Grippers for a sheet-bending robot bolt to this flange at the end of the wrist. We need 400 a year. Datum: its back face, z toward the gripper; mm.

- Behind: a Ø112 spacer with a Ø40 spigot, 3 high. Twelve M6 cap screws on Ø70, from 15°, clamp flange and spacer to the gear; their heads must stay clear of the gripper.
- A 6 mm dowel at x 28.2 enters 6 from behind.
- Gripper face at z 14: six M8 on Ø113 from 0°, two 6 mm pins on the same circle at 30° and 210°, and a centring recess Ø98, 3 deep.
- Load: 45 kg, centred 200 in front and 100 to the side; twist up to 410 N m.
- Grippers are changed often, in oil mist.

Threads that see frequent gripper changes want steel, so the flange is turned from C45 and drilled, tapped and reamed on the mill. Blackening is thin enough to leave the fits alone.

The outside is 128 mm. That puts 3.5 mm of metal outside the M8 threads, as much as the recess leaves inside them. The threads run through the full 14 mm, but behind them the spacer's rim covers the inner 3.5 mm of each hole. A screw that is too long jams on it and leaves the gripper loose, so the gripper's screws may reach at most 13 mm into the flange. At rest the load's moment is 441 × 0.224 = 99 N m, which puts about 0.6 kN on the outermost screw.

Under the recess the web is 11 mm thick. The M6 heads are sunk 6.5 mm into it, so they lie below the recess floor and still clamp 4.5 mm of steel.

The bore takes the spacer's spigot and does the centring. The dowel gets a radial slot, 6.05 mm wide, and only sets the angle. The gripper's two pins have reamed holes 8 mm deep.

The model, in FreeCAD:

```python
"""Tool flange. Here z = 0 is the gear's output face; the flange's back face, the brief's datum, lies at z = 4."""

import math
import FreeCAD as App
import Part
from FreeCAD import Vector

HAND = 180
PIN_PLAY, PIN_SLACK = 0.05, 1  # a dowel's slot is so much over that size across, and each way along
CLEARANCE = {3: 3.4, 4: 4.5, 5: 5.5, 6: 6.6, 8: 9, 10: 11, 12: 13.5, 14: 15.5, 16: 17.5}
COUNTERBORE = {4: 8, 5: 10, 6: 11, 8: 15, 10: 18, 12: 20, 14: 24}
DRILL_POINT = 140


def polar(radius, angle):
    return radius * math.cos(math.radians(angle)), radius * math.sin(math.radians(angle))


def bolt_circle(d, count, first=0):
    return [polar(d / 2, first + k * 360 / count) for k in range(count)]


def turned(profile):
    """A profile of (radius, level) points revolved about the z axis."""
    points = [Vector(r, 0, z) for r, z in profile]
    face = Part.Face(Part.makePolygon(points + points[:1]))
    return face.revolve(Vector(0, 0, 0), Vector(0, 0, 1), 360)


def holes(level, spots, wall, deep):
    """Drilled holes; wall runs from the mouth down to the drill's full depth."""
    point = wall[-1][0] / math.tan(math.radians(DRILL_POINT / 2))
    tool = turned([(0, 0), *wall, (0, -deep - point)])
    return [tool.translated(Vector(x, y, level)) for x, y in spots]


def screw_holes(level, spots, d, depth, sunk):
    """Clearance holes for screws of size d, whose heads are sunk by so much."""
    r, head = CLEARANCE[d] / 2, COUNTERBORE[d] / 2
    return holes(level, spots, [(head, 0), (head, -sunk), (r, -sunk), (r, -depth)], depth)


def reamed_holes(level, spots, d, depth):
    r, deep = d / 2, depth + 2
    pilot = r - 0.1
    return holes(level, spots, [(r, 0), (r, -depth), (pilot, -depth), (pilot, -deep)], deep)


def pin_slot(level, spot, d, depth):
    """The seat of a dowel that only clocks a piece. It points away from the spigot or dowel that places the piece, and so takes up the error in their distance."""
    width = d + PIN_PLAY
    length = width + 2 * PIN_SLACK
    corner = Vector(spot[0] - length / 2, spot[1] - width / 2, level - depth)
    box = Part.makeBox(length, width, depth, corner)
    upright = [e for e in box.Edges if e.BoundBox.ZLength > depth / 2]
    return box.makeFillet(width / 2 - 0.5, upright)


# sealed cycloidal reducer 25N, 245 N m, ratio 41; its carrier's face is z = 0 and the rest lies below
REDUCER_6 = {
    "flange": (133, -40, -12),  # diameter, from, to
    "carrier": 94,
    "carrier_screws": (70, 12, 15),  # circle, count, first angle
}

CASE_6_X = 122
CARRIER_6_X = CASE_6_X - REDUCER_6["flange"][1]
FLANGE_X = 166
FLANGE_D = 128
FLANGE_RECESS = (98, 3)
FLANGE_BORE = 40
TOOL_SCREWS, TOOL_PINS = bolt_circle(113, 6), bolt_circle(113, 2, 30)
FLANGE_SCREW_SINK = 6.5
FLANGE_DOWEL = (0.3 * REDUCER_6["carrier"], 0)  # one pin clocks the carrier, the spacer and the flange

r, low, high = FLANGE_D / 2, FLANGE_X - CARRIER_6_X, HAND - CARRIER_6_X
recess, deep = FLANGE_RECESS
floor = high - deep

outside = [(r - 0.8, low), (r, low + 0.8), (r, high - 0.8), (r - 0.8, high)]
inside = [
    (FLANGE_BORE / 2 + 0.5, low),
    (FLANGE_BORE / 2, low + 0.5),
    (FLANGE_BORE / 2, floor),
    (recess / 2, floor),
    (recess / 2, high - 0.5),
    (recess / 2 + 0.5, high),
]
flange = turned(outside + inside[::-1])

# flange screws
cuts = screw_holes(floor, bolt_circle(*REDUCER_6["carrier_screws"]), 6, 12, FLANGE_SCREW_SINK)
# dowel's slot
cuts.append(pin_slot(floor, FLANGE_DOWEL, 6, floor - low + 0.5))
# tool screws, tapped through
through = high - low + 3
cuts += [Part.makeCylinder(8 / 2, through, Vector(x, y, high - through)) for x, y in TOOL_SCREWS]
# tool pins
cuts += reamed_holes(high, TOOL_PINS, 6, 8)

result = flange.cut(cuts)
Part.show(result)
```
